Each antenna mast on a robot's deck passes through the deck's thin top skin to a locating spigot 75 mm or more below it. A foot must hold the mast at the skin.

- Mast: aluminium tube, 50 mm outside, 2 mm wall. The foot is joined to it for good.
- Skin: 2 mm aluminium, with a 50.6 mm hole for the mast and four M5 threads on a 68 mm circle.
- A foam ring and 2 mm spacers, 10 mm in diameter, lie between skin and foot. The foot has to press the foam evenly.
- The foot alone holds the mast down and carries its weight.
- Wind of 20 m/s puts about 55 N sideways on the foot.
- The screws are M5 socket heads, 8.5 mm across, tightened from above beside the tube.

There are two masts a robot, so 60 feet a year.

A flat ring welded round the tube is all that this joint needs. I laser-cut it from 5 mm 5052-H32, which welds to the mast and is coated with it. At 5 mm it stays flat between the screws and so squeezes the foam evenly; 55 N of wind is little for it.

The bore is 50.2 mm, so the tube slides in. It doesn't hold the tube square: in a ring 5 mm thick, 0.2 mm of play lets the tube lean about 2 degrees, which is 2.6 mm at a spigot 75 mm below. A jig must therefore hold tube and ring square for welding. Four 5.5 mm holes lie on the 68 mm circle. Between tube and screw head there is 34 - 25 - 4.25 = 4.75 mm, which leaves room for a small weld bead.

The outside diameter is 82 mm. That puts 2.75 mm of metal beyond the screw heads and covers the spacers under them, which reach out to 78 mm.

The part in build123d (millimetres):

```python
"""Mast foot."""

import math
from functools import cache
from build123d import *

MAST_D = 50
MAST_PCD = 68
MAST_FOOT_D = 82
MAST_FOOT_T = 5
THREAD = {3: (0.5, 3.4), 4: (0.7, 4.5), 5: (0.8, 5.5), 6: (1, 6.6), 8: (1.25, 9), 10: (1.5, 11)}
UNDER = (Align.CENTER, Align.CENTER, Align.MAX)


def polar(r, angle):
    return (r * math.cos(math.radians(angle)), r * math.sin(math.radians(angle)))


def circle_of(pcd, count, z=0, start=45):
    return [Pos(*polar(pcd / 2, start + k * 360 / count), z) for k in range(count)]


def drill(spots, d, depth):
    with Locations(*spots):
        Cylinder(d / 2, depth, align=UNDER, mode=Mode.SUBTRACT)


def clear(spots, thread, depth):
    drill(spots, THREAD[thread][1], depth)


def half(*points):
    """The half section of a round piece through points (r, z); a third number chamfers that corner."""
    corners = []
    for k, (r, z, *chamfer_by) in enumerate(points):
        here = Vector(r, 0, z)
        ends = (points[k - 1], points[(k + 1) % len(points)]) if chamfer_by else ()
        corners += [here + (Vector(p[0], 0, p[1]) - here).normalized() * chamfer_by[0] for p in ends] or [here]
    return Face(Wire.make_polygon(corners))


def turned(*points):
    revolve(half(*points), Axis.Z)


@cache
def ring(bore, outside, high):
    with BuildPart() as part:
        turned((bore / 2, 0), (outside / 2, 0), (outside / 2, high), (bore / 2, high))
    return part.part


with BuildPart() as foot:
    add(ring(MAST_D + 0.2, MAST_FOOT_D, MAST_FOOT_T))
    clear(circle_of(MAST_PCD, 4, MAST_FOOT_T), 5, MAST_FOOT_T)

result = foot.part
```
